- Sits between gear and motor in a robot's joint drive, and holds the rotor's front bearing and a grease seal.
- Datum: the gear's rear face; heights run towards the motor.
- Gear: Ø107, with a Ø72 recess 1.5 mm deep.
- Motor housing: Ø106.4 flange, its face at 4 mm; Ø85.05 bore.
- Twelve M4 screws, and two M3 at 0° and 180°, pass through on Ø99. The first M4 stands at 15°.
- Bearing: 25 × 37 × 7, from 3 to 10 mm.
- Shaft seal: 25 × 33 × 4, just in front of the bearing.
- Coil ends: Ø61 to Ø81, from 3 to 7 mm. They must not be touched.
- Rotor rim: starts at 7 mm, inside Ø47, turning at 3,600 rpm.
- Axial load on the bearing: 60 N of spring preload towards the gear, and thrust from the gear, either way: 174 N at its peak torque of 217 N m, and up to 225 N when the brake's clutch slips at 280 N m.
- 1,500 a year.

The plate must put the bearing on the gear's axis, so pilot, bearing seat and motor spigot are all turned, in 6061-T6. The Ø71.95 pilot enters the gear and the Ø85 spigot enters the housing.

Coils and bearing occupy the same heights, and the drive would grow if I stacked them. Instead the coil ends lie in a channel round the bearing's boss. Its floor is 1 mm below them and its outer wall 0.5 mm away. That leaves 2 mm of plate under the channel, and 3.4 mm inside the pilot.

The boss is Ø45, so the rotor's rim passes over it with 1 mm all round. It is 4 mm thick about the Ø37 seat.

The seal sits in a Ø33 bore in front. The step from Ø33 to Ø37 is the bearing's shoulder, 2 mm wide, and touches only the outer ring. That ring is bonded into its seat, which has 0.02 mm of play, because the gear's thrust can pull it off the shoulder with 165 N, the preload already taken off. The channel is milled in the same holding that drills the screw holes.

CAD program (build123d, mm):

```python
"""Large bearing plate. Z = 0 is the joint's seam; the datum, the gear's rear face, lies at Z = 29."""

import math
from typing import NamedTuple
from build123d import *

LEAD = 0.5  # lead-in chamfer
SLIP = 0.05  # play of a pilot in its seat, and of a bonded fit
EDGE = 0.3  # broken edge of a part that meets a turned shoulder
BOND = 0.02  # play of the wave generator, of the bearings' rings in their seats, and of the tool flange's dowels
PITCH = {2: 0.4, 3: 0.5, 4: 0.7, 5: 0.8, 6: 1, 8: 0.5, 16: 0.75, 20: 1.5}  # M8, M16 and M20 are the fine threads of sockets and switch
CLEARANCE = {2: 2.4, 3: 3.4, 4: 4.5, 5: 5.5, 6: 6.6, 8: 9}


class Large:
    """J1 to J3. Heights run from the joint's seam into the shell that holds the cartridge."""

    name, barrel_r, special = "Large", 57.5, {}  # special: the pieces that one joint has of its own
    ratio, rated, peak, speed = 120, 140, 217, 180  # the gear sets both: 140 as the mean of its running torque; the motor holds 1.8 N m x 120 x 0.8 = 173 for good
    gear = "hollow strain wave gear unit size 25, 120:1, 140 N m mean, 217 N m repeated and 395 N m momentary, with seals and a crossed roller output bearing for 300 N m of tilt"
    motor = "frameless brushless motor kit 85 x 23, 48 V, 1.8 N m at 14 A, 6 N m peak, 3600 rpm"
    grams = {"circular spline": 470, "roller bearing outer ring": 230, "roller bearing inner ring": 350, "flexspline": 70, "wave generator": 145, "stator": 465, "rotor": 169}
    out_z, flange_d, flange_t, boss_d = -17, 84, 8, 26  # output flange
    inner_d, outer_d, race_z = 74, 90, 7  # crossed roller bearing
    case_d, lug_z, gear_z, pilot_d = 107, 19, 29, 72  # the gear's mounting flange and its rear recess
    cup_d, cam_z, cam_d, cam_flat = 63, 16, 24, 0.8  # flexspline and wave generator
    inner_seal, shaft_seal = (27, 4), (33, 4)  # outside and width: on the cable tube, and on the rotor shaft
    plate_z, rim_z, housing_d = 33, 39, 89.4  # where the bearing plate and the housing's flange end; the housing behind it
    ledge_d, room_d = 91, case_d + 0.4  # the shell's ledge, and its bore, through which the cartridge comes out
    stator_d, stator_bore, stack, coils = 85, 57, (36, 59), (32, 64.5)
    rotor_rim_t = 4.5  # magnets and the iron behind them; this rim reaches over the front bearing's boss
    bearing, journal_d, seat_d, bearing_w, rings, preload = "BEARING 6805", 25, 37, 7, (28.8, 29.3), 60
    front_z, rear_z, floor_z, back_z = 32, 60, 66, 75  # the rotor's bearings; inside and outside of the housing's back
    shaft_d, shaft_bore, tail_d = 28, 20, 23
    disc_d, disc_t, disc_free, disc_h, disc_force = 40, 0.6, 1.6, 1, 235  # the slip clutch's spring, free and as set: the joint slips at 280 N m, and at 245 after 0.2 mm of wear
    nut_d = 33  # the nut that sets it
    tube_d, tube_bore, tube_bearing = 19, 16, ("6706", 30, 37)
    claws, star_tip, pin_r = 4, 29, 28
    track_r, board_r, board_low = 22.5, 44, 34  # the rotor's encoder ring; the board is cut back under the cover's low side
    spacer_r, post_r, lead_r, lead_d = 38, 38, 35, 4.2
    socket_at, brake_socket_at, core_d, grommet = (26, 12), (-17, 21), 2.8, "Large grommet"  # 2.5 mm2 cores
    mount, link, hub, case_screw = (4, 30, 12, 99), (5, 16, 12, 72), (6, 16, 12, 48), (3, 16)  # thread, length, count, circle; each ring grips with 480 N m or more
    dowel, recess_d, wall_t, wall_bore = (4, 12), 104, 8, 60  # in the link that the output turns


PILOT_H = 1.5
FRONT_BOSS_T, PLATE_SPIGOT_T, PLATE_WEB_T = 4, 1.5, 2  # the front end turns lie in a channel of the bearing plate: its two walls and its floor
HANGING = (Align.CENTER, Align.CENTER, Align.MAX)


def polar(r, angle):
    return r * math.cos(math.radians(angle)), r * math.sin(math.radians(angle))


def ring_of(count, circle, start=0):
    return [polar(circle / 2, start + 360 * k / count) for k in range(count)]


class Holes(NamedTuple):
    """Holes sunk into the face at. kind: drill, flat (flat bottom), ream, or tap."""

    at: Plane
    points: list
    d: float
    depth: float
    kind: str = "drill"
    blind: bool = False

    @property
    def drilled(self):
        """Size and depth of the drill that goes first."""
        if self.kind == "tap":
            return self.d - PITCH[self.d], self.depth + self.blind * 2 * PITCH[self.d]
        return (round(self.d - 0.2, 1), self.depth + self.blind) if self.kind == "ream" else (self.d, self.depth)


def chamfered(corners):
    """Corners (r, z) or (r, z, chamfer) of a closed outline, as plain points."""
    points = []
    for before, (r, z, *cut), after in zip(corners[-1:] + corners[:-1], corners, corners[1:] + corners[:1]):
        for other in (before, after) if cut else ():
            step = cut[0] / math.dist(other[:2], (r, z))
            points.append((r + (other[0] - r) * step, z + (other[1] - z) * step))
        points += [] if cut else [(r, z)]
    return points


def half_section(corners, at=Plane.XY):
    """The sketch that is revolved about the Z axis of at."""
    with BuildSketch(Plane(at.origin, x_dir=at.x_dir, z_dir=-at.y_dir)) as sketch:
        with BuildLine():
            Polyline(chamfered(corners), close=True)
        make_face()
    return sketch.sketch


def sink(*patterns):
    for holes in patterns:
        with Locations(holes.at), Locations(*holes.points):
            Cylinder(holes.d / 2, holes.depth, align=HANGING, mode=Mode.SUBTRACT)
            if holes.blind and holes.kind in ("tap", "ream"):
                d, depth = holes.drilled
                Cylinder(d / 2, depth, align=HANGING, mode=Mode.SUBTRACT)
                if holes.kind == "ream":
                    with Locations((0, 0, -depth)):
                        Cone(0, d / 2, 0.3 * d, align=HANGING, mode=Mode.SUBTRACT)


def turned(corners, *patterns):
    """A turned piece with its holes."""
    with BuildPart() as piece:
        revolve(half_section(corners), Axis.Z)
        sink(*patterns)
    return piece.part


def mount_points(size):
    return ring_of(*size.mount[2:], 180 / size.mount[2])


def case_points(size):
    return ring_of(2, size.mount[3])


def lip_r(size):
    """The shoulder that touches a rotor bearing's outer ring only; the shaft seal sits in the front one."""
    return size.shaft_seal[0] / 2


def plate_channel(size):
    """The room for the front end turns: its inner and outer radius, its floor and its mouth."""
    return size.seat_d / 2 + FRONT_BOSS_T, size.stator_d / 2 - PLATE_SPIGOT_T, size.gear_z + PLATE_WEB_T, size.plate_z + PILOT_H


def bearing_plate_outline(size):
    front, rim, (boss, room, floor, mouth) = size.gear_z - PILOT_H + 0.1, size.case_d / 2 - 0.3, plate_channel(size)
    pilot, spigot, seat, top = (size.pilot_d - SLIP) / 2, size.stator_d / 2, (size.seat_d + BOND) / 2, size.front_z + size.bearing_w
    return [
        (lip_r(size), front, EDGE), (pilot, front, LEAD), (pilot, size.gear_z), (rim, size.gear_z), (rim, size.plate_z), (spigot, size.plate_z),
        (spigot, mouth, LEAD), (room, mouth), (room, floor), (boss, floor), (boss, top),
        (seat, top, LEAD), (seat, size.front_z), (lip_r(size), size.front_z),
    ]


def bearing_plate_holes(size):
    face, depth = Plane.XY.offset(size.plate_z), size.plate_z - size.gear_z
    return [Holes(face, mount_points(size), CLEARANCE[size.mount[0]], depth), Holes(face, case_points(size), CLEARANCE[3], depth)]


result = turned(bearing_plate_outline(Large), *bearing_plate_holes(Large))
```
